At the top of each outer mast rail of a reach truck, a roller guides the sliding inner mast, and this part carries that roller; at two per truck, 200 are needed a year. It's welded on the sawn end of a channel 120 mm deep with a 15 mm web, in line with the web. The roller's pin has its axis 70 mm above that end, midway in the depth, with a spigot 23.8 mm in diameter and 8 mm long and a flange with three M10 threads, 30 mm in front of, behind and below the axis. A cross tie is welded to the part's rear edge and to the rear 40 mm of its outer face, 90 to 115 mm above the channel's end. The roller pushes the pin forwards with 12 kN, 17 kN for a moment, 42 mm from the part's inner face, and pin and roller must go in from above once the inner mast is in place.

The pin has to drop in from above, so the plate has a notch instead of a hole. It's 24 mm wide, open at the top, and ends in a half round on the roller's axis. The spigot settles there, and three 11 mm holes take the screws that hold the flange.

The plate is 15 mm S355 like the web it continues, laser-cut to 105 × 145 mm. Its rear edge is flush with the channel's back, where the tie is welded; the front edge stops 45 mm from the axis.

Taken as a cantilever without the tie's help, it carries 17 kN × 70 mm = 1.2 kNm at the weld. Over 15 × 105² / 6 = 27,600 mm³ that's 43 MPa. The spigot presses on the notch with 17,000 / (24 × 8) = 89 MPa. Both are low for S355, which suits a weld that is loaded at every lift. The push also twists the plate about the vertical with 17 kN × (42 + 15 / 2) mm = 0.84 kNm, and the tie, welded round the rear corner, takes most of that.

CAD program (CadQuery, mm):

```python
"""Roller plate."""

import cadquery as cq

MAST_DEPTH = 120
MAST_T = 15
OUTER_X = 376
OUTER_TOP = 1850
NOTCH_Z = 1705
STUB_HOLE = 24
TOP_STUB_HOLES = [(-30, 0), (30, 0), (0, -30)]
TOP_ROLLER_Z = 1775
CLEAR = {3: 3.4, 4: 4.5, 5: 5.5, 6: 6.6, 8: 9, 10: 11, 12: 13.5, 16: 17.5}


def around(centre, spots):
    return [(centre[0] + u, centre[1] + v) for u, v in spots]


def make_roller_plate():
    """The top of the outer rail's web; the roller's stub drops into its notch, and three screws hold it there.

    z counts from the floor, with the channel's end at 1705; y counts from the roller's axis, with the front toward -y.
    The plate is drawn from x = 0 and then placed with its inner face 361 from the truck's middle.
    """
    half = MAST_DEPTH / 2
    return (
        cq.Workplane("YZ")
        .moveTo(MAST_T - half, NOTCH_Z)
        .rect(MAST_DEPTH - MAST_T, OUTER_TOP - NOTCH_Z, centered=False)
        .extrude(MAST_T)
        .edges("|X and <Y and >Z")
        .fillet(5)
        .moveTo(0, TOP_ROLLER_Z + 60)
        .slot2D(120 + STUB_HOLE, STUB_HOLE, 90)
        .cutBlind(MAST_T)
        .pushPoints(around((0, TOP_ROLLER_Z), TOP_STUB_HOLES))
        .circle(CLEAR[10] / 2)
        .cutBlind(MAST_T)
    )


result = make_roller_plate().translate((OUTER_X - MAST_T, 0, 0))
```
